- Holds the skins of a drone's tapering outer wing in shape, about 110 mm inboard of the winglet.
- Datum: the wing spar's axis; x aft.
- The aerofoil here runs from x = −75 to 150. The space between its skins is about 24 mm high at the spar.
- Spar: 16 mm tube. The skins creep along it with temperature.
- A seam strip lines the nose, up to 13.5 mm deep from the leading edge.
- The aileron's closing web has its front face at x = 80.
- Two stringers, 1.5 × 6 mm, run under the upper skin at x = −24 and 40.
- It gathers about 19 N of lift at 4 g.
- 200 a year; damp, −20 to +50 °C.

With only 19 N to pass to the spar, 3 mm of birch plywood is ample: 19 / (16 × 3) = 0.4 MPa where it bears. Laser cutting gives the aerofoil outline and every opening in one step, and varnish seals the wood.

The outline is set inside the skins with 0.1 mm for glue. It starts 14 mm behind the leading edge, about 0.5 mm clear of the seam strip, and ends against the aileron's web, to which it is bonded.

The rib is fixed to the skins, so it has to travel with them. Its spar hole is 16.2 mm, which lets it slide, and leaves about 4 mm of wood above and below. Two slots, 1.6 mm wide and open at the top, hold the stringers against the upper skin. There is also a 13 mm hole 27 mm behind the spar.

The part in build123d (millimetres):

```python
"""Tip rib. Sketched with x aft from the aircraft's spinner tip and y up from the wing's chord plane; the spar's axis is at x = 628, y = 6.5."""

import math
from bisect import bisect
from build123d import *

def about(middle, size):
    return middle - size / 2, middle + size / 2


SKIN = 1.15
BOND = 0.1  # epoxy line
SEAM = 0.15  # between two trimmed edges
LEAD_X, TRAIL_X = 504, 778
JOINT_Y = 583  # the outer wings plug on here
TIP_Y = 1112
WING = [  # along the span, leading edge, trailing edge, thickness and camber as shares of the chord
    (JOINT_Y, LEAD_X, TRAIL_X, 0.13, 0.03),
    (850, 535, TRAIL_X, 0.122, 0.03),
    (TIP_Y, 569, TRAIL_X, 0.115, 0.03),
    (1208, 598, 786, 0.105, 0.025),
    (1250, 621, 792, 0.095, 0.02),
    (1298, 657, 796, 0.085, 0.015),
    (1326, 690, 800, 0.08, 0.01),
    (1338, 718, 799, 0.07, 0.005),
    (1343, 748, 792, 0.06, 0),
]
EDGE = 0.7  # half the thickness of a trailing edge
PLUG_NECK = (12, 3)
PLUG_FLAT = 5
BUSH_D = 7
SLIP = 0.1
SLIDING = 0.2
SPAR_AT = (580, 7)
JOINER = (21.9, 20)
JOINER_Y = (JOINT_Y - 150, 742)
OUTER_SPAR, OUTER_SPAR_AT = (16, 14), (628, 6.5)
WING_DOWEL, WING_DOWEL_AT, WING_DOWEL_Y = 8, (680, 7), (560, 636)
LEAD_WAY = (655, 7)
WAY_D = 13
LIP_X = 548
LIP_W = 13
STRINGER_T = 1.5
OUTER_STRINGERS = (6, (604, 668))
RIB_T = 3
RIB_END = 752
OUTER_RIB_Y = (JOINT_Y + SEAM, 632, 733, 860, 1000)
OUTER_RIB_T = (RIB_T, RIB_T, 6, RIB_T, RIB_T)  # of the outer wing's five ribs, from root to tip; this is the last
AILERON_AT = (722, 4.4)
AILERON_Y = (OUTER_RIB_Y[2] + OUTER_RIB_T[2], TIP_Y + SEAM)  # between the faces that carry its bushes
REAR_WEB_X = 708


def blend(rows, at):
    """The row at a place between the given ones, on curves that never overshoot them."""
    xs = [r[0] for r in rows]
    k = min(max(bisect(xs, at) - 1, 0), len(xs) - 2)
    h = xs[k + 1] - xs[k]
    t, out = (at - xs[k]) / h, []
    for ys in list(zip(*rows))[1:]:
        before, rate, after = ((ys[i + 1] - ys[i]) / (xs[i + 1] - xs[i]) for i in (max(k - 1, 0), k, min(k + 1, len(xs) - 2)))
        p, q = (2 * a * rate / (a + rate) if a * rate > 0 else 0 for a in (before, after))
        out.append((1 + 2 * t) * (1 - t) ** 2 * ys[k] + t * (1 - t) ** 2 * h * p + t * t * (3 - 2 * t) * ys[k + 1] + t * t * (t - 1) * h * q)
    return out


def spline(point, start, end, count):
    """A smooth edge through point(t), t from start to end."""
    step, tiny = (end - start) / count, 1e-3
    ways = [(point(start + step * tiny) - point(start)) / tiny, (point(end) - point(end - step * tiny)) / tiny]
    return Edge.make_spline([point(start + step * k) for k in range(count + 1)], ways, parameters=list(range(count + 1)), scale=False)


def closed(a, b=None):
    """One edge closed by a line, or two edges that run the same way by two."""
    return Wire([a, Edge.make_line(a @ 1, a @ 0)] if b is None else [a, Edge.make_line(a @ 1, b @ 1), b, Edge.make_line(b @ 0, a @ 0)])


def upward(face):
    return face if face.normal_at().Z > 0 else -face


def foil_point(row, turn, depth=0.0, swell=0.0):
    """On an aerofoil in the XZ plane: turn is 0 at the nose, pi at the trailing edge above and -pi below."""
    lead, trail, thick, camber = row

    def outside(turn):
        root = math.sin(turn / 2)
        u, chord = root * root, trail - lead
        half = 5 * thick * chord * (0.2969 * abs(root) - 0.126 * u - 0.3516 * u**2 + 0.2843 * u**3 - 0.1036 * u**4) + EDGE * u
        mean = camber * chord * ((0.8 * u - u * u) / 0.16 if u < 0.4 else (0.2 + 0.8 * u - u * u) / 0.36)
        return Vector(lead + chord * u, 0, mean + math.copysign(half, root) + swell * half * (1 - u) ** 3 * (turn > 0))

    way = (outside(min(turn + 0.01, math.pi)) - outside(max(turn - 0.01, -math.pi))).normalized()
    return outside(turn) + Vector(way.Z, 0, -way.X) * depth


def foil_turn(row, x):
    return 2 * math.asin(math.sqrt((x - row[0]) / (row[1] - row[0])))


def foil_side(row, start, end, depth=0.0, count=18):
    return spline(lambda turn: foil_point(row, turn, depth), start, end, count)


def wing_row(span):
    return blend(WING, max(span, JOINT_Y))


def wing_section(span, front, back, depth=SKIN + BOND):
    """The face in (x, z) that fits inside the wing's skins, between two x."""
    row = wing_row(span)
    turn = foil_turn(row, back + 2)
    inside = upward(Face(closed(foil_side(row, -turn, turn, depth, 28))).rotate(Axis.X, -90))
    return (inside & Face.make_rect(back - front, 100, Plane(((front + back) / 2, 0)))).face()


CUT = Mode.SUBTRACT
FAR = 2000
ANY = (-FAR, FAR)


def panel(xs, ys, radius=0.0, mode=Mode.ADD):
    """In a sketch: a rectangle between two x and two y."""
    with Locations((sum(xs) / 2, sum(ys) / 2)):
        size = [max(v) - min(v) for v in (xs, ys)]
        RectangleRounded(*size, radius, mode=mode) if radius else Rectangle(*size, mode=mode)


def discs(d, centres, mode=Mode.ADD):
    with Locations(*centres):
        Circle(d / 2, mode=mode)


def holes(d, centres):
    discs(d, centres, CUT)


def keyed(d, flat, centre=(0, 0), play=0.0, mode=Mode.ADD):
    """In a sketch: a circle with a flat toward +x."""
    with BuildSketch() as outline:
        Circle((d + play) / 2)
        panel((flat + play / 2, d), ANY, mode=CUT)
    add(outline.sketch.moved(Pos(*centre)), mode=mode)


def plug_hole(centre):
    """In a rib's sketch; the connector is bonded in from behind."""
    keyed(PLUG_NECK[0], PLUG_FLAT, centre, SLIP, CUT)


def inside_z(span, x, up, depth=SKIN + BOND):
    """The inner face of the upper or the lower skin."""
    row = wing_row(span)
    near = foil_point(row, up * foil_turn(row, x), depth).X
    return foil_point(row, up * foil_turn(row, 2 * x - near), depth).Z


def stringer_top(span, x):
    return min(inside_z(span, edge, 1) for edge in about(x, STRINGER_T))


def stringer_slots(span, stringers):
    height, xs = stringers
    for x in xs:
        panel(about(x, STRINGER_T + SLIP), (stringer_top(span, x) - height - SLIP, FAR), mode=CUT)


def tube_holes(*tubes, play=SLIP):
    for d, centre in tubes:
        holes(d + play, [centre])


k = 4

span, play = OUTER_RIB_Y[k] + OUTER_RIB_T[k], SLIP if k < 2 else SLIDING
front = [LIP_X, LIP_X, LIP_X, LEAD_X, wing_row(span)[0] + LIP_W + 1][k]
with BuildPart() as rib:
    with BuildSketch():
        add(wing_section(span, front, RIB_END if span <= AILERON_Y[0] else REAR_WEB_X))
        tube_holes((OUTER_SPAR[0], OUTER_SPAR_AT), play=play)
        if k:
            holes(WAY_D, [LEAD_WAY])
            stringer_slots(span, OUTER_STRINGERS)
        else:
            plug_hole(LEAD_WAY)
        if span < JOINER_Y[1]:
            tube_holes((JOINER[0], SPAR_AT), play=play)
        if span < WING_DOWEL_Y[1]:
            tube_holes((WING_DOWEL, WING_DOWEL_AT))
        if span <= AILERON_Y[0]:
            tube_holes((BUSH_D, AILERON_AT))
    extrude(amount=OUTER_RIB_T[k])

result = rib.part
```
